Design the case of a worm drive that swings a robot's tracked arm. Measure from the wheel's axis and from the case's inner face, outward positive.

- Bronze wheel: 162 across, from 18 to 46; hub 106 across, to 66.
- Worm: 51.6 across, axis 98.3 above the wheel's and at 32. Its bearings, 52 × 15, lie near both ends. It can only be screwed in lengthwise.
- An end plate and a motor close the worm's ends, 73 to each side, each with four M5 on a 70 circle.
- A lid with a 163.9 pilot covers the inner face, with eight M5 screws on a 174 circle. On two of a robot's four cases they also hold a traction gear case, whose pinion, 144 across, turns 147 to the left of the axis, seen from outside.
- A bearing housing with a flange 139.9 × 6.47 enters from outside. The flange ends flush with the case's face at 73.5, and a 125.9 nose runs on through the hull wall. There the wall is held by four M10 at radius 79, at ±52° and ±128° from level.
- Worm thrust: 6.3 kN, 11.8 kN at peak.
- The hull's floor is 94 below the axis, the deck 222 above.
- Filled with grease. 240 a year.

Worm and wheel only mesh well if one piece locates their bearings, so I mill the case as a single block from 6061-T6 plate, 73.47 thick. A casting would need the same bores cut afterwards.

The outline is a 92 mm radius round the wheel, which clears the floor by 2 mm, with a block 146 wide that rises to 130 round the worm. The wheel's room is 164 across and 47 deep, 1 mm clear of the teeth all round. Behind it a 136 bore passes the hub, and a 140 recess locates the housing.

The worm's tunnel is one straight bore of 51.97, cut through from one side. It seats both bearings in line, and the 51.6 worm still passes through it. The thinnest wall beside it is 5.7 mm.

Thrust reaches the case through four M5 screws: 11,800 / 4 = 2.95 kN each. They get threads 15 deep in the aluminium. The M10 threads are blind, so grease stays in.

The model, in build123d:

```python
"""Worm case. One block holds the worm's bearings and locates the wheel's; it is packed with semi-fluid gear grease.

The solid starts at the case's inner face. END_Y, HOUSING_Z, WORM_Z and GEARBOX_Z count from the robot's middle plane, 152 further in.
"""

from dataclasses import dataclass
from functools import cache
from math import asin, cos, degrees, radians, sin, tan
from build123d import *

PITCH = {3: 0.5, 4: 0.7, 5: 0.8, 6: 1, 8: 1.25, 10: 1.5, 12: 1.75, 16: 2}
TAP_DRILL = {3: 2.5, 4: 3.3, 5: 4.2, 6: 5, 8: 6.8, 10: 8.5, 12: 10.2, 16: 14}
CLEARANCE = {3: 3.4, 4: 4.5, 5: 5.5, 6: 6.6, 8: 9, 10: 11, 12: 13.5, 16: 17.5}
SUNK_HEAD = 2.24  # ISO 10642, in diameters
UNDER = (Align.CENTER, Align.CENTER, Align.MAX)
FLIP = Rot(180, 0, 0)
SIDES = (-1, 1)
BLOCK_SEAT = 51.97


@dataclass
class Holes:
    """Equal holes, each running down the -z of its place. kind: through, sunk (countersunk for a screw d), flat (bottomed), pointed (as drilled), tapped (through) or blind (tapped)."""

    places: list
    d: float
    depth: float
    kind: str = "through"
    reamed: bool = False

    @property
    def drill_depth(self):
        return self.depth + 3 * PITCH[self.d] if self.kind == "blind" else self.depth


def polar(r, angle):
    return r * cos(radians(angle)), r * sin(radians(angle))


def spots(points, z):
    return [Pos(x, y, z) for x, y in points]


def circle_of(d, count, first=0):
    return [polar(d / 2, first + 360 * k / count) for k in range(count)]


def turned_over(places):
    return [p * FLIP for p in places]


def frame(origin, x, z):
    return Plane(origin, x_dir=x, z_dir=z).location


CHEEK_T = 9.53
END_Y = 235
INNER_Y = END_Y - CHEEK_T
CLAMP_POINTS = [polar(79, s * a) for a in (52, 128) for s in SIDES]
HOUSING_Z = 219
HOUSING_D = 140
LEAD_ANGLE = degrees(asin(1 / 11))  # the worm's pitch circle is 11 modules across, and it locks itself
FLIPPER_MODULE = 4
FLIPPER_TEETH = 38
WORM_Z = 184


def wheel_diameter(module, teeth):
    return module * teeth / cos(radians(LEAD_ANGLE))


def worm_centres(module, teeth):
    return (wheel_diameter(module, teeth) + 11 * module) / 2


WORM_HEIGHT = worm_centres(FLIPPER_MODULE, FLIPPER_TEETH)
GEARBOX_Z, GEARBOX_R, GEARBOX_ROOM, GEARBOX_DEPTH, GEARBOX_BORE, GEARBOX_HALF, GEARBOX_TOP = 152, 92, 164, 47, 136, 73, 130
GEARBOX_T = INNER_Y - GEARBOX_Z
GEARBOX_POINTS = [polar(87, a) for a in (45, 15, -15, -45, -75, -105, -135, 135)]  # none where the worm and the pinion pass
GEARBOX_ENDS = [frame((s * GEARBOX_HALF, WORM_HEIGHT, WORM_Z - GEARBOX_Z), (0, 0, -s), (s, 0, 0)) for s in SIDES]
BLOCK_POINTS = circle_of(70, 4, 45)
GEARBOX_END_TAPS = [Holes([end * p for p in spots(BLOCK_POINTS, 0)], 5, 15, "blind") for end in GEARBOX_ENDS]
GEARBOX_LID_TAPS = Holes(turned_over(spots(GEARBOX_POINTS, 0)), 5, 15.5, "blind")
GEARBOX_CLAMP_TAPS = Holes(spots(CLAMP_POINTS, GEARBOX_T), 10, 17.3, "blind")


def chamfered(rows):
    """(radius, z) points of a section, its chamfers cut."""
    points = []
    for k, (d, z, *size) in enumerate(rows):
        here = Vector(d / 2, z)
        for other in (rows[k - 1], rows[(k + 1) % len(rows)]) if size else ():
            corner = here + (Vector(other[0] / 2, other[1]) - here).normalized() * size[0]
            points.append((corner.X, corner.Y))
        if not size:
            points.append((d / 2, z))
    return points


def shape_of(points, plane=Plane.XY):
    with BuildSketch(plane) as sketch:
        with BuildLine():
            Polyline(*points, close=True)
        make_face()
    return sketch.sketch


def section(rows):
    return shape_of(chamfered(rows), Plane.XZ)


@cache
def cutter(d, depth, kind):
    """The room that one hole takes."""
    rows = [(0, 1), (d, 1), (d, -depth), (0, -depth)]
    if kind == "pointed":
        rows[-1] = (0, -depth - d / 2 / tan(radians(59)))
    if kind == "sunk":
        head, clear = SUNK_HEAD * d + 0.1, CLEARANCE[d]
        rows[1:3] = [(head, 1), (head, 0), (clear, (clear - head) / 2), (clear, -depth)]
    if kind == "blind":
        core, end = TAP_DRILL[d], -depth - 3 * PITCH[d]
        rows[-1:] = [(core, -depth), (core, end), (0, end - core / 2 / tan(radians(59)))]
    return Solid.revolve(section(rows).face(), 360, Axis.Z)


def drill(*sets):
    for holes in sets:
        add([place * cutter(holes.d, holes.depth, holes.kind) for place in holes.places], mode=Mode.SUBTRACT)


def gearbox_outline():
    with BuildSketch() as outline:
        Circle(GEARBOX_R)
        Rectangle(2 * GEARBOX_HALF, GEARBOX_TOP, align=(Align.CENTER, Align.MIN))
        fillet([v for v in outline.vertices() if 0 < v.Y < GEARBOX_R], 12)
    return outline.sketch


seat = HOUSING_Z - GEARBOX_Z
with BuildPart() as case:
    extrude(gearbox_outline(), amount=GEARBOX_T)
    revolve(section([(0, 0), (GEARBOX_ROOM, 0), (GEARBOX_ROOM, GEARBOX_DEPTH), (GEARBOX_BORE, GEARBOX_DEPTH), (GEARBOX_BORE, seat), (HOUSING_D, seat), (HOUSING_D, GEARBOX_T), (0, GEARBOX_T)]), Axis.Z, mode=Mode.SUBTRACT)
    drill(Holes(GEARBOX_ENDS[:1], BLOCK_SEAT, 2 * GEARBOX_HALF))
    with Locations(*GEARBOX_ENDS):
        Cone(BLOCK_SEAT / 2 - 0.5, BLOCK_SEAT / 2 + 0.5, 1, align=UNDER, mode=Mode.SUBTRACT)
    drill(GEARBOX_LID_TAPS, GEARBOX_CLAMP_TAPS, *GEARBOX_END_TAPS)

result = case.part
```
